Close the open end of a flooded gear motor, in such a way that a teacher can open it, dry it and change what is inside. From the motor's axis, the housing's end is round below, 23.8 mm across, with straight sides up to a flat top at 15.9 mm; its bore is 20.8 mm, two 1.35 mm pilot holes for 1.7 mm screws lie 10 mm to either side and 7.3 mm up, and the circuit board that must be kept in place lies 2.5 mm inside the end face. The lead leaves 5 mm above the axis as two 1.8 mm cores, 3.2 mm apart, with a strain relief (neck 6.6 x 3.4 mm and 1.4 mm long, larger flange inside) that may be pulled with 5 N, and both its ends are already fitted. Trapped pool water has to run out at the bottom; 20,000 a year.

Because the lead's ends are already fitted, it can't be threaded through a hole. I cut a 2 mm slit from the top edge down to the lead's opening: the cores slip in edgewise, and then the strain relief is pressed in from inside with 0.1 mm of squeeze. Its flange bears on the plate, so a 5 N pull goes to the two screws, about 3 N each with the plate's leverage, and not to the solder.

The plate follows the housing's outline and is 1.4 mm thick, to match the strain relief's neck. A lip 1.4 mm deep centres it in the bore with 0.1 mm of play a side. The lip runs round the lower 250 degrees only, clear of the slit. A bar 5 mm wide and 2.2 mm high stops 0.3 mm short of the board and keeps it in.

A notch 6 mm wide and 4.4 mm high at the lowest point cuts plate and lip, and drains the housing. ABS, injection moulded and parted at the inner face, makes all this without slides.

The model, in CadQuery:

```python
"""Motor cap. Bears on the rear shell at z = 0, and its stop keeps board and can in. The lead slips edgewise through the slit; the notch is the drain."""

import math
import cadquery as cq

PITCH = 8
PLAY = 0.2  # between neighbours on the grid, and in running fits
BEAM = PITCH - PLAY
LEAD_IN = 0.3
DRAFT = 0.6
SLOPE = math.tan(math.radians(DRAFT))
MOTOR_D = 3 * PITCH - PLAY
MOTOR_L = 51
MOTOR_NOSE = BEAM
MOUNT_H = 1.5 * PITCH
CAP_T, CAP_LIP, CAP_LIP_T, CAP_LIP_ARC, CAP_STOP_L, CAP_STOP_T = 1.4, 1.4, 1.1, 250, 5, 1.2
CAP_AT = MOTOR_L - CAP_T
DRAIN_W, DRAIN_H = 6, 4.4
SCREW_X = 10
SCREW_Y = 7.3
SCREW_HOLE_D = 2
CORE_D = 1.8  # one core of a lead
GEAR_W = 3
GEAR_FLOAT = 0.1
OUTPUT_PLATE = 1.6
FIRST_PLATE = 1.2
OUTPUT_AT = MOTOR_NOSE + GEAR_FLOAT
SECOND_STAGE_AT = OUTPUT_AT + OUTPUT_PLATE + GEAR_FLOAT
FIRST_CARRIER_AT = SECOND_STAGE_AT + GEAR_W + 2 * GEAR_FLOAT
FIRST_STAGE_AT = FIRST_CARRIER_AT + FIRST_PLATE + GEAR_FLOAT
BULKHEAD_AT, BULKHEAD_T = FIRST_STAGE_AT + GEAR_W + 2 * GEAR_FLOAT, 2.3
CAN_D = 20.1
CAN_L = 25
CAN_BOSS_H = 1.7
CAN_PLAY, CAN_END_PLAY = 0.1, 0.3
CAN_AT = BULKHEAD_AT + BULKHEAD_T
BOARD_T = 0.8
BOARD_AT = CAN_AT + CAN_L + CAN_BOSS_H  # it lies on the can's rear boss
WIRE_PITCH = 3.2
WIRE_Y = 5
GROMMET_W = 3.4
GROMMET_SQUEEZE = 0.1
SIDES = (-1, 1)  # near, far
CAN_ROOM_R = (CAN_D + CAN_PLAY) / 2 + (CAP_AT - CAN_AT) * SLOPE  # at the rear shell's mouth

lip = CAN_ROOM_R - CAN_PLAY
radius = MOTOR_D / 2
top = MOUNT_H + BEAM / 2
cap = (
    cq.Workplane("XY")
    .moveTo(-radius, 0)
    .threePointArc((0, -radius), (radius, 0))
    .lineTo(radius, top)
    .lineTo(-radius, top)
    .close()
    .extrude(CAP_T)
    .edges("|Z and >Y")
    .fillet(1)
    .faces(">Z")
    .edges()
    .fillet(LEAD_IN)
)
rim = (
    cq.Workplane("XZ")
    .polyline(
        [
            (lip - CAP_LIP_T, 0),
            (lip - CAP_LIP_T, -CAP_LIP),
            (lip - LEAD_IN, -CAP_LIP),
            (lip, -CAP_LIP + LEAD_IN),
            (lip, 0),
        ]
    )
    .close()
    .revolve(CAP_LIP_ARC, (0, 0), (0, 1))
    .rotate((0, 0, 0), (0, 0, 1), 270 - CAP_LIP_ARC / 2)
)
stop = (
    cq.Workplane("XY")
    .rect(CAP_STOP_L, CAP_STOP_T)
    .extrude(-(CAP_AT - BOARD_AT - BOARD_T - CAN_END_PLAY))
)
cap = cap.union(rim).union(stop)

through = CAP_T + CAP_LIP
grommet_h = GROMMET_W - GROMMET_SQUEEZE
grommet = (
    cq.Workplane("XY")
    .center(0, WIRE_Y)
    .slot2D(WIRE_PITCH + grommet_h, grommet_h)
    .extrude(through, both=True)
)
slit = (
    cq.Workplane("XY")
    .center(0, WIRE_Y + MOTOR_D / 2)
    .rect(CORE_D + PLAY, MOTOR_D)
    .extrude(through, both=True)
)
drain = (
    cq.Workplane("XY")
    .center(0, -MOTOR_D / 2)
    .rect(DRAIN_W, 2 * DRAIN_H)
    .extrude(through, both=True)
    .edges("|Z")
    .fillet(1)
)
screws = (
    cq.Workplane("XY")
    .pushPoints([(side * SCREW_X, SCREW_Y) for side in SIDES])
    .circle(SCREW_HOLE_D / 2)
    .extrude(through, both=True)
)

result = cap.cut(grommet).cut(slit).cut(drain).cut(screws)
```
